A toy robot's leg pedals idly beside its gear case; this is the upper link. Datum: hip centre and the case's side face; levels go outward, angles from the line hip to knee.

- Hip: a fixed pin of 6.9 mm with two barbs, 2.2 mm wide, that reach a radius of 3.9 mm. Their undersides are at 4.7 mm, their tops at 5.9 mm. The link pushes on and swings about 40°.
- Knee: 10.8 mm from the hip. The shin's pin is 4.2 mm, with one lug, 2.2 mm wide, out to a radius of 3.5 mm, whose underside is at 6.05 mm.
- In use the lug points between 37° and 100°. It must go in by hand at another angle, and not come out in use.
- The shin itself turns about the knee between 1.5 and 4 mm, within a radius of 3.9 mm there.
- The barbs mustn't stand out where fingers touch. 50,000 a year.

The shin takes the levels up to 4 mm, so the link is a plate from 4.1 to 5.9 mm, just under the knee's lug. At the hip a collar of 9.5 mm runs in to 0.2 mm from the case. That gives the ring a long bearing on its pin, and it stays clear of the shin.

The hip's bore is 7.2 mm at its mouth, chamfered to lead the barbs in. They snap out over a ledge at 4.6 mm, with 0.1 mm of play, and lie in a recess 1.3 mm deep, flush with the face.

At the knee a 4.4 mm hole has one notch at -50°. That is 87° from the nearest working angle, so the lug passes only when the shin is turned well out of its stride.

ABS is tough enough for an idle leg, and the link draws from a plain two-part mould. Its outer edge is rounded by 0.6 mm.

The model, in build123d:

```python
"""Left thigh."""

from build123d import *

DRAFT = 0.6
LEAST_DRAFT = 0.5
HIP_D = 6.9
THIGH = 10.8
THIGH_LEVELS = (4.1, 5.9)
KNEE_D = 4.2
KNEE_LUG = 3.5
KNEE_LUG_W = 2.2
KNEE_NOTCH = 50
HIP_LEDGE = THIGH_LEVELS[1] - 1.3


def rect(x0, x1, y0, y1, r=0):
    with BuildSketch() as s:
        with Locations(((x0 + x1) / 2, (y0 + y1) / 2)):
            Rectangle(abs(x1 - x0), abs(y1 - y0))
        if r:
            fillet(s.vertices(), r)
    return s.sketch


def disc(d, *at):
    with BuildSketch() as s:
        with Locations(*at or [(0, 0)]):
            Circle(d / 2)
    return s.sketch


def pad(sketch, start, end, draft=None, on=Plane.XY, mode=Mode.ADD):
    """Extrudes a sketch between two levels. It narrows toward the second by the mould's draft, unless it is under 3 mm high."""
    draft = DRAFT * (abs(end - start) > 2.9) if draft is None else draft
    prisms = [extrude(face, abs(end - start), dir=(0, 0, 1), taper=draft, mode=Mode.PRIVATE).solid() for face in sketch.faces()]
    add([on.offset(start).location * (s if s.center().Z * (end - start) > 0 else s.mirror(Plane.XY)) for s in prisms], mode=mode)


def pocket(sketch, start, end, draft=None, on=Plane.XY):
    return pad(sketch, start, end, draft, on, Mode.SUBTRACT)


def rim(part, level):
    """The edges that lie flat at that level."""
    return part.edges().filter_by(lambda e: abs((box := e.bounding_box()).min.Z - level) < 1e-3 and abs(box.max.Z - level) < 1e-3)


def lead_in(d, level, into, at=(0, 0), size=0.3):
    """Chamfers the mouth of a hole that runs up (1) or down (-1) from that level."""
    with Locations((*at, level + into * size / 2)):
        Cone(*(d / 2 + size, d / 2)[::into], size, mode=Mode.SUBTRACT)


low, high = THIGH_LEVELS
with BuildPart() as p:
    with BuildSketch(Plane.XY.offset(low)) as plate:
        Circle(5.4)
        with Locations((THIGH, 0)):
            Circle(4.7)
        add(rect(0, THIGH, -3.4, 3.4))
        fillet(plate.vertices().filter_by(lambda v: abs(v.Y) > 3), 2)
    extrude(amount=high - low)
    fillet(rim(p, high), 0.6)
    pad(disc(HIP_D + 2.6), low, 0.2)
    pocket(disc(HIP_D + 0.3), 0.2, high, LEAST_DRAFT)
    lead_in(HIP_D + 0.3, 0.2, 1)
    pocket(disc(HIP_D + 1.5), high, HIP_LEDGE)  # the hip's barbs lie flush in the ring
    pocket(disc(KNEE_D + 0.2, (THIGH, 0)), low, high)
    pocket(Pos(THIGH, 0) * Rot(Z=-KNEE_NOTCH) * rect(0, KNEE_LUG + 0.15, -KNEE_LUG_W / 2 - 0.1, KNEE_LUG_W / 2 + 0.1, 0.3), low, high)

result = p.part
```
